- Holds a transfer nest behind a plate store, where a robot arm collects plates.
- Datum: centre of the nest across, the deck's rear edge, bench level; x right, y back, z up, mm.
- Deck edge: z 126 to 138, M5 threads at x ±35, z 132. Below it the rear wall lies 2 in front of the datum; a hatch cover there reaches up to z 114.
- Nest: 104 wide, underside at z 165, centre at y 68. M4 screws come down through its 6 mm floor at x ±20, y 18 and 38; they are 12 long.
- A sensor under the nest's centre needs y 62 and beyond free.
- Load: 14 N at the nest's centre, nest included.
- 100 a year, wiped with ethanol. No special tooling.

A horizontal seat and an upright face, 104 mm wide, are all that is asked for. Standard aluminium angle, 50 x 50 x 6 mm in 6061-T6, already has that shape. It is sawn to length, drilled and tapped in a jig, tumbled and anodised.

The top face is at z 165 under the nest. The upright leg then ends at z 115, covers the deck's edge completely and stays 1 mm above the hatch cover. The horizontal leg ends at y 50, well short of the sensor.

The 6 mm wall gives the M4 screws six millimetres of thread. It is also strong enough: 14 N acts 65 mm from the middle of the upright leg, which at its two screw holes sees 14 x 65 / (93 x 6² / 6) = 1.6 MPa. Even a hand leaning on the nest with 100 N makes only 12 MPa. Holes of 5.5 mm for the M5 screws allow a little adjustment.

The part in FreeCAD (millimetres):

```python
"""Station bracket. The brief's datum lies at x 214.5, y 307, z 0 here; the axes point the same way."""

from math import cos, radians, sin
import FreeCAD as App
import Part
from FreeCAD import Vector

UP = Vector(0, 0, 1)
FRONT = Vector(0, -1, 0)
CLEAR = {2: 2.4, 2.5: 2.9, 3: 3.4, 4: 4.5, 5: 5.5, 6: 6.6}


def polar(r, angle, about=(0, 0)):
    return about[0] + r * cos(radians(angle)), about[1] + r * sin(radians(angle))


def grid(dx, dy, about=(0, 0)):
    return [(about[0] + i * dx / 2, about[1] + j * dy / 2) for i in (-1, 1) for j in (-1, 1)]


HALF_D = 305
PAN_TOP = 126
CHASSIS_T = 12
CHASSIS_BACK = HALF_D + 2
DECK = PAN_TOP + CHASSIS_T
CENTRE = (-43, -40)
PLATTER_T = 12
PLATTER_Z = 146
PLATTER_TOP = PLATTER_Z + PLATTER_T
STACKER_R = 200
STACKER_BACK = -80
FIRST_LEVEL = 24
PLATE_X = STACKER_BACK + 64
SWIVEL_R, SWIVEL_ANGLE = 355, 43.5
SWIVEL = polar(SWIVEL_R, SWIVEL_ANGLE, CENTRE)
STROKE = 155
CARRIED_X = SWIVEL_R - STACKER_R - PLATE_X - STROKE
NEST = (SWIVEL[0], SWIVEL[1] + CARRIED_X + STROKE)
NEST_SIZE = (104, 139)
NEST_Z = PLATTER_TOP + FIRST_LEVEL
NEST_BASE = 17
NEST_SCREWS = grid(40, 20, (NEST[0], HALF_D + 30))
ANGLE = (50, 6)
STATION_SCREWS = [(NEST[0] + x, DECK - CHASSIS_T / 2) for x in (-35, 35)]


def on_z(points, z):
    return [Vector(x, y, z) for x, y in points]


def on_y(points, y):
    return [Vector(x, y, z) for x, z in points]


def holes(places, way, d, depth):
    """Cylinders that go in from a face that looks along way."""
    return [Part.makeCylinder(d / 2, depth, place, way * -1) for place in places]


def block(x, y, z):
    """A box between two values on each axis."""
    return Part.makeBox(*(abs(b - a) for a, b in (x, y, z)), Vector(min(x), min(y), min(z)))


x, top, (leg, wall) = (NEST[0] - NEST_SIZE[0] / 2, NEST[0] + NEST_SIZE[0] / 2), NEST_Z - NEST_BASE, ANGLE
bracket = block(x, (CHASSIS_BACK, CHASSIS_BACK + leg), (top - wall, top))
bracket = bracket.fuse(block(x, (CHASSIS_BACK, CHASSIS_BACK + wall), (top - leg, top))).removeSplitter()
bracket = bracket.cut(holes(on_y(STATION_SCREWS, CHASSIS_BACK), FRONT, CLEAR[5], wall))
bracket = bracket.cut(holes(on_z(NEST_SCREWS, top), UP, 4, wall))

result = bracket
Part.show(result)
```
